A display robot wears a lattice panel and a light cover in front of its chest frame, and the same behind. We need the posts that hold them off, 800 a year, and visitors will see them.

Taking the frame's outer face as zero, the panel's inner face is at 68 mm. Each post is held by an M5 screw that comes through the frame and stands 7 mm proud. At its outer end an M5 stud comes through the panel and reaches 7.5 mm into the post. Holes in frame and panel are 5.5 mm. Four posts share about 20 N of panel and cover, whose weight acts up to 180 mm from the frame. The robot works indoors.

With a thread wanted at both ends and a plain bright look between them, this is a bar job: 8 mm 7075-T6, turned to length and clear anodised.

The length is 68 mm, face to face. Each end has an M5 thread 10 mm deep, so neither the 7 mm screw nor the 7.5 mm stud bottoms before the faces clamp. The 8 mm diameter gives a shoulder round the 5.5 mm holes and leaves 1.5 mm of wall outside the thread.

The weakest section is the threaded end at the frame. Each post carries 5 N at 180 mm, or 0.9 N m. The hollow section has a modulus of 43 mm³, so the stress is 21 MPa. A thicker post would only hide more of the machine. Both ends have a 0.3 mm chamfer.

The part in FreeCAD (millimetres):

```python
"""Liner post."""

import FreeCAD as App
import Part
from FreeCAD import Vector

Z = Vector(0, 0, 1)
PITCH = {2: 0.4, 2.5: 0.45, 3: 0.5, 4: 0.7, 5: 0.8, 6: 1, 8: 1.25, 10: 1.5}
POST_D = 8
POST_THREAD = 10
LINER_POST = 68


def tap(p, way, d, depth):
    """A blind thread of that depth, with the core hole and the drill's point under it."""
    core, end = d - PITCH[d], depth + 3 * PITCH[d]
    thread = Part.makeCylinder(d / 2, depth, p, way)
    hole = Part.makeCylinder(core / 2, end, p, way)
    point = Part.makeCone(core / 2, 0, 0.3 * core, p + way * end, way)
    return thread.multiFuse([hole, point]).removeSplitter()


post = Part.makeCylinder(POST_D / 2, LINER_POST)
post = post.makeChamfer(0.3, [e for e in post.Edges if isinstance(e.Curve, Part.Circle)])
post = post.cut(tap(Vector(), Z, 5, POST_THREAD))
post = post.cut(tap(Z * LINER_POST, Z * -1, 5, POST_THREAD))

result = post
Part.show(result)
```
